Each tooth of a potted servo stator needs a former that carries its coil and insulates it from the iron. Distances are radial from the motor axis, or beyond the iron's ends.

- Tooth: 7.0 mm wide, 76.3 mm high, with a stop at 27 mm. The former goes on from outside.
- A yoke ring then slides past at 39 mm. Neighbouring teeth stand at 30°.
- Coil: 40 turns, 0.97 mm over the enamel. Once the yoke is on, insulating paper 0.25 mm thick slides in between neighbouring coils from the rear.
- On three of the twelve teeth a thermal switch, 9 x 6.2 x 2.9 mm, sits under the rear end turns and enters from outside. All formers are alike.
- A ring-shaped board, 1.6 mm thick, rests 11 mm behind the iron. It has notches 4.3 mm wide, open outward from 37.75 mm, for clocking.
- Room: 8.5 mm in front, 16 mm behind.
- 460 V mains; 145 °C, switches trip at 155 °C.
- 72,000 a year.

Glass-filled PPS keeps its shape at the trip temperature and moulds in thin walls, which 72,000 pieces a year justify.

The side walls are 0.95 mm at the outer end, thinning with the hole's draft to 0.85 mm at the inner cheek, and the cheeks 0.9 mm, leaving 10 mm between cheeks: ten turns to a full layer. Five layers, shortened toward the narrow inner end of the slot, have 40 places. The cheeks stop short of the line midway between teeth, leaving 0.34 mm between neighbours for the 0.25 mm paper.

The tooth's hole has 0.2 mm of play at each end of the iron and widens to a lead-in. The former ends at 38.8 mm, clear of the yoke.

At the rear the saddle stands 5.1 mm off the iron: 0.2 play, 0.9 wall, 3.1 switch pocket, 0.9 wall. In front it needs only 1.25 mm. The rear cheeks reach 11 mm to carry the board, and a 4 mm tab continues through its notch. Draft is 0.5°.

The part in build123d (millimetres):

```python
"""Insulator. Its tooth lies along x, counted from the motor axis; z = 0 is the middle of the iron, with the front toward +z."""

from functools import cache
from math import radians, tan
from build123d import *

CORE_DRAFT = 3
STACK = 76.2
TEETH = 12
SHEET = 0.35
SHEET_FILM = 0.01  # phosphate and bonding varnish between two sheets
TOOTH_W = 7
SLOT_FROM = 27
SLOT_TO = 39
INSULATOR_WALL, BOBBIN_WALL, INSULATOR_PLAY, INSULATOR_DRAFT = 0.9, 0.95, 0.05, 0.5
CORE_PLAY = 0.2  # between an insulator and each end of its tooth, and under the yoke
FRONT_SADDLE, REAR_SADDLE, SADDLE_R, FRONT_CHEEK, REAR_CHEEK, CHEEK_R, TAB_W = 1.25, 5.1, 1.3, 6.5, 11, 2, 4
SWITCH = (9, 6.2, 2.9)
SWITCH_PLAY = 0.2
COIL_GAP = 0.35
RING_T = 1.6
SHEET_PITCH = SHEET + SHEET_FILM
SHEETS = round(STACK / SHEET_PITCH)
IRON = SHEETS * SHEET_PITCH - SHEET_FILM  # the stacks' greatest height; they may be one sheet lower
PITCH = 360 / TEETH


def outline(points, plane=Plane.XY):
    """A sketch through corners (x, y) or (x, y, radius)."""
    with BuildSketch(plane) as sketch:
        Polygon(*[p[:2] for p in points], align=None)
        for p in points:
            if len(p) > 2:
                fillet(sketch.vertices().sort_by_distance((p[0], p[1], 0))[0], p[2])
    return sketch.sketch


def drafted(depth, angle=CORE_DRAFT):
    return abs(depth) * tan(radians(angle))


def slot_side(u):
    """How far from a tooth's middle its coil and cheeks may reach."""
    return u * tan(radians(PITCH / 2)) - COIL_GAP / 2


BOBBIN_V, BOBBIN_TO = TOOTH_W / 2 + INSULATOR_PLAY + BOBBIN_WALL, SLOT_TO - CORE_PLAY
COIL_FROM, COIL_TO = SLOT_FROM + INSULATOR_WALL, BOBBIN_TO - INSULATOR_WALL
SWITCH_Z = -IRON / 2 - CORE_PLAY - INSULATOR_WALL - (SWITCH[2] + SWITCH_PLAY) / 2


def round_the_tooth(u, v, front, rear, radius):
    """A rounded outline across the tooth at u, standing so far beyond the iron's ends."""
    with BuildSketch(Plane.YZ.offset(u)) as section:
        with Locations((0, (front - rear) / 2)):
            RectangleRounded(2 * v, IRON + front + rear, radius)
    return section.sketch


@cache
def tooth_way():
    """The insulator's hole, which widens to a lead-in at its inner end."""
    with BuildPart() as way:
        for u, lead_in in ((SLOT_FROM, 0.3), (SLOT_FROM + 0.3, 0), (BOBBIN_TO, 0)):
            more = drafted(BOBBIN_TO - u, INSULATOR_DRAFT) + lead_in
            add(round_the_tooth(u, TOOTH_W / 2 + INSULATOR_PLAY + more, CORE_PLAY + more, CORE_PLAY + more, 0.15 + more))
        loft(ruled=True)
    return way.part


@cache
def switch_pocket():
    with BuildPart() as pocket:
        for u in (COIL_FROM, BOBBIN_TO):
            with BuildSketch(Plane.YZ.offset(u)):
                with Locations((0, SWITCH_Z)):
                    RectangleRounded(*(v + SWITCH_PLAY - 2 * drafted(BOBBIN_TO - u, INSULATOR_DRAFT) for v in SWITCH[1:]), 0.6)
        loft(ruled=True)
    return pocket.part


def winding_room(reach):
    """What lies between the cheeks, which thin toward their edges."""
    lean = drafted(reach, INSULATOR_DRAFT)
    with BuildPart() as room:
        extrude(outline([(COIL_FROM, 0), (COIL_FROM - lean, -reach), (COIL_TO + lean, -reach), (COIL_TO, 0), (COIL_TO + lean, reach), (COIL_FROM - lean, reach)]), reach, both=True)
    return room.part


@cache
def make_insulator():
    """A bobbin that covers the tooth, its tips and the yoke. Its rear saddle has a pocket for a thermal switch, and its cheeks carry the connection board."""
    with BuildPart() as bobbin:
        extrude(round_the_tooth(SLOT_FROM, slot_side(SLOT_FROM), FRONT_CHEEK, REAR_CHEEK, CHEEK_R), INSULATOR_WALL + 1)
        extrude(round_the_tooth(BOBBIN_TO, slot_side(COIL_TO), FRONT_CHEEK, REAR_CHEEK, CHEEK_R), -INSULATOR_WALL - 1)
        extrude(round_the_tooth(BOBBIN_TO, TAB_W / 2, 0, REAR_CHEEK + RING_T, 0.8), -INSULATOR_WALL - 1)
        add(winding_room(IRON), mode=Mode.SUBTRACT)
        extrude(round_the_tooth(SLOT_FROM, BOBBIN_V, FRONT_SADDLE, REAR_SADDLE, SADDLE_R), BOBBIN_TO - SLOT_FROM)
        add([tooth_way(), switch_pocket()], mode=Mode.SUBTRACT)
    return bobbin.part


result = make_insulator()
```
